At the right end of its stroke our grinder's table uncovers 129 mm of the ball ways on the saddle's left. Please design the cover that extends the table there; 300 a year.

It goes on the table's left end face, 475 from the table's middle. Heights are from the table's top, depths from its centre line. The end face reaches from 112 in front to 90 behind. It has two M6 threads, 14 deep and 27 down, at 70 in front and 50 behind. The rack passes beneath, with its back 59 down, and the splash guard's foot overhangs the first 15 mm at the level of the table's top.

The table moves 254 each way, and 6.5 further if it presses the spring buffer of its stop home. The saddle, with its felts and their screws, ends 367 from its own middle and must pass inside the cover. Its lips and felts rise to 51 down, between 97 and 59 in front and between 42 and 80 behind.

The cover carries nothing but falling grit and sparks. It hangs far out, so keep it light.

The cover is a hollow box, open below, that rides over the saddle's end. With the table fully right, the inside of its end wall stands at 475 + 164 - 254 = 385 from the saddle's middle. The saddle's parts end at 367, so 18 remain, or 11.5 with the buffer pressed home. That sets the length at 170.

It is sand cast in A356, because at the other end of the stroke it reaches 899 from the saddle's middle, where iron would be needlessly heavy. Walls are 6 thick with 1 degree draft, and a rib divides the room.

The flange is 8 thick and milled flat, with two M6 screws into the table. It would block the saddle's lips and felts, so it has two notches, 47 and 44 wide. They reach up to 48.5 below the table's top, over 2 clear of the felts. The lower edge lies 0.5 above the rack's back. As cast in sand it could stray by about 1 and foul the rack, so it is milled too, walls, rib and flange in one plane, 31.5 below the screw holes. The pattern has 2 of stock there; the model shows the finished edge. The top slopes from 6 to 18 below the table's face, under the splash guard's foot.

The model, in CadQuery:

```python
"""Left wing."""

import cadquery as cq

CLEAR = {3: 3.4, 4: 4.5, 5: 5.5, 6: 6.6, 8: 9, 10: 11, 12: 13.5}
TABLE_FRONT = -112
TABLE_BACK = 90
TABLE_H = 59
WING_L, WING_BOTTOM, WING_TOP = 170, 0.5 - TABLE_H, (-6, -18)  # the bottom is milled, from 2 of stock on the pattern
WING_WALL, WING_FLANGE, WING_HOLES, WING_HOLE_Z = 6, 8, (-70, 50), -27
VEE_ROW, FLAT_ROW = -68, 56
RACE_W = 28
LIPS = [(-97, -93), (76, 80)]


def wing_body(x0, x1, y0, y1, under, radius, draft=1):
    """Drafted from the open bottom up to so much under the sloping top, with a square end at x0."""
    root, tip = WING_TOP
    body = (
        cq.Workplane("XY", origin=((x0 - 5 + x1) / 2, (y0 + y1) / 2, WING_BOTTOM))
        .rect(x1 - x0 + 5, y1 - y0)
        .extrude(-WING_BOTTOM, taper=draft)
    )

    def top(x):
        return root - under - (root - tip) * x / WING_L

    below = (
        cq.Workplane("XZ")
        .polyline([
            (x0, WING_BOTTOM - 1),
            (2 * WING_L, WING_BOTTOM - 1),
            (2 * WING_L, top(2 * WING_L)),
            (x0, top(x0)),
        ])
        .close()
        .extrude(WING_L, both=True)
    )
    return (
        body.intersect(below)
        .edges()
        .filter(lambda e: e.Center().x > 1 and e.Center().z > WING_BOTTOM + 1)
        .fillet(radius)
    )


def cast_wing():
    """Two rooms with a rib between them."""
    rib = (TABLE_FRONT + TABLE_BACK) / 2
    wing = wing_body(0, WING_L, TABLE_FRONT, TABLE_BACK, 0, 5)
    for span in ((TABLE_FRONT + WING_WALL, rib - 2), (rib + 2, TABLE_BACK - WING_WALL)):
        wing = wing.cut(wing_body(WING_FLANGE, WING_L - WING_WALL, *span, WING_WALL, 4))
    return wing


WING_NOTCHES = [(LIPS[0][0] - 2, VEE_ROW + RACE_W / 2 + 2), (FLAT_ROW - RACE_W / 2 - 4, LIPS[1][1] + 2)]
WING_NOTCH_TOP, WING_NOTCH_R = WING_BOTTOM + 10, 6

wing = cast_wing().cut(
    cq.Workplane("YZ")
    .pushPoints([(y, WING_HOLE_Z) for y in WING_HOLES])
    .circle(CLEAR[6] / 2)
    .extrude(WING_FLANGE)
)
for y0, y1 in WING_NOTCHES:
    z0 = WING_BOTTOM - 2 * WING_NOTCH_R
    wing = wing.cut(
        cq.Workplane("YZ")
        .center((y0 + y1) / 2, (z0 + WING_NOTCH_TOP) / 2)
        .rect(y1 - y0, WING_NOTCH_TOP - z0)
        .extrude(WING_FLANGE + 1)
        .edges("|X")
        .fillet(WING_NOTCH_R)
    )

result = wing.mirror("YZ")
```
